When a reagent unit is pushed onto its titrator, two of these find the docking plate and then hold the unit against the piston's thrust. They sit in the unit and point backward.

Datum: the joint face, where the unit's aluminium block stops on the plate.
- In the block: a 5.00 mm hole, 16 mm deep, with a counterbore of 6.2 mm, 1.8 deep, at the joint face.
- In the plate: one bolt meets a reamed 5.00 mm hole, the other a slot 5.00 mm high. Both are usable to 12 mm deep, with mouths widened to 6.4 mm.

The peak thrust is 330 N, across the bolts and shared by both. Play must stay near 0.05 mm, since it shows in the dose. Units may arrive tilted by 0.8 degrees and must not jam. They are changed several times a day, near acids. Yearly need: 4,000.

Little play and no jamming pull against each other: a long close fit binds as soon as the unit tilts. So only a short land bears. It is 4.95 mm across and ends 3.5 mm out of the block. Even bearing over all of that, it allows 0.05 / 3.5 = 0.014, or 0.8 degrees.

Beyond it the bolt tapers over 7.5 mm to a 3 mm tip. In a 6.4 mm mouth the tip finds its way from 1.7 mm off centre. The bolt ends 11 mm into the plate, 1 mm short of the usable depth.

The rear 12 mm is 5.03 mm across and is pressed into the block. A 6 mm collar, 1.5 thick, sets the depth and stays below the joint face.

Each bolt takes 165 N. At the land's far end, 5.3 mm from the seat, that bends it with 165 × 5.3 / 12.5 = 70 MPa. Stainless 303 would bear this easily and turns well, but the fumes of hydrochloric acid pit it. So the bolt is to be made of 316, which yields only at about 205 MPa and resists them better, though not for ever; it turns more slowly.

The model, in OpenSCAD:

```openscad
// Guide bolt. It stands on its pressed-in end at z = 0 and points up; the joint face lies at z = 13.8.

$fn = 96;

EDGE = 0.3;  // broken edge of turned pieces
BOLT_D = 5;
BOLT_PLAY = 0.05;
// pressed in down to its collar, which is sunk in the block
BOLT_SEAT = 12;
BOLT_COLLAR = [6, 1.5];
BOLT_RECESS = [6.2, 1.8];
// only the short land bears, so the unit may tilt by 0.8 degrees; the point's diameter and length
BOLT_LAND = 3.5;
BOLT_POINT = [3, 7.5];

BOLT_SUNK = BOLT_SEAT + BOLT_RECESS[1];
BOLT_L = BOLT_SUNK + BOLT_LAND + BOLT_POINT[1];

module guide_bolt() {
    seat_r = (BOLT_D + 0.03) / 2;
    collar_r = BOLT_COLLAR[0] / 2;
    collar_top = BOLT_SEAT + BOLT_COLLAR[1];
    land_r = (BOLT_D - BOLT_PLAY) / 2;
    point_r = BOLT_POINT[0] / 2;

    // the tip's edge is broken by EDGE along the tapered flank
    taper = [land_r - point_r, -BOLT_POINT[1]];
    flank = [point_r, BOLT_L] + EDGE * taper / norm(taper);

    rotate_extrude()
        polygon([
            [0, 0],
            [seat_r - EDGE, 0],
            [seat_r, EDGE],
            [seat_r, BOLT_SEAT],
            [collar_r, BOLT_SEAT],
            [collar_r, collar_top],
            [land_r, collar_top],
            [land_r, BOLT_SUNK + BOLT_LAND],
            flank,
            [point_r - EDGE, BOLT_L],
            [0, BOLT_L]
        ]);
}

guide_bolt();
```
